- Ring cores, 20 mm across and 8 mm high, leave a vibrating bowl and slide down this piece to a vibrating track.
- Datum: end of the bowl's spout, at its floor.
- The track's floor begins 153.7 mm away horizontally and 34.5 mm lower.
- Spout and track both shake; this piece stands still and must touch neither. The cores must cross each gap without catching.
- A 4 mm carrier plate, about 20 mm from the upper end, has a slot 26.4 mm wide for it. A screen near the lower end has a gate 26.1 mm wide. Both are welded on.
- Low-friction tape, 19 mm wide and 0.25 mm thick, will be stuck to the floor.
- Load: a few cores, 100 g each at most.
- Yearly number: 60.

Cores should slide flat and in single file, so a plain U-shaped channel does it. I fold it from 1.5 mm stainless 304, laser cut to length. Stainless welds to carrier and screen without a coating that cores would wear off.

The slot and the gate ask for 26 mm outside. That leaves 23 mm inside, so a 20 mm core has play but two can't lie side by side. The bends have an inside radius of 1.5 mm, and 20 mm of flat floor remains for the 19 mm tape. The walls are 9 mm high, which ends just below the top of a core lying on the tape.

The channel is 153 mm long. It starts 2 mm from the spout, with its floor 1.5 mm lower so that cores drop across the gap. It is welded to carrier and screen at a fall of 32 mm in 149, or 12.1°, and ends about 2 mm short of the track, with the tape 1.1 mm above the track's floor. Gaps of 2 mm are too small for a 20 mm core to drop into, but on this slope its leading edge sinks 0.4 mm over the lower one. With a fall of 33 mm the tape would end only 0.1 mm above the track's floor, and the core would strike the track 0.3 mm below its edge; with 32 mm it clears the edge by 0.7 mm.

The part in CadQuery (millimetres):

```python
"""Chute, drawn level and running toward -Y. The origin is the middle of its underside at the upper end, 2 mm beyond the spout's end and 3 mm below the spout's floor."""

import math
import cadquery as cq

SHEET_T = 1.5
GUTTER_W = 26
GUTTER_H = 9
CHUTE_RUN = 149
CHUTE_FALL = 32  # as welded; cores clear the track's edge by 0.7
CHUTE_L = math.ceil(math.hypot(CHUTE_RUN, CHUTE_FALL))  # rounded down, it would leave a gap of 2.8 to the track


def gutter(length):
    """A channel of bent sheet. Bends have the inside radius SHEET_T."""
    half = GUTTER_W / 2
    inner = half - SHEET_T
    return (
        cq.Workplane("XZ")
        .polyline([
            (-half, GUTTER_H), (-half, 0), (half, 0), (half, GUTTER_H),
            (inner, GUTTER_H), (inner, SHEET_T), (-inner, SHEET_T), (-inner, GUTTER_H),
        ])
        .close()
        .extrude(length)
        .edges("|Y").edges(">>Z[1]").fillet(SHEET_T)
        .edges("|Y").edges("<Z").fillet(2 * SHEET_T)
    )


def make_chute():
    return gutter(CHUTE_L)


result = make_chute()
```
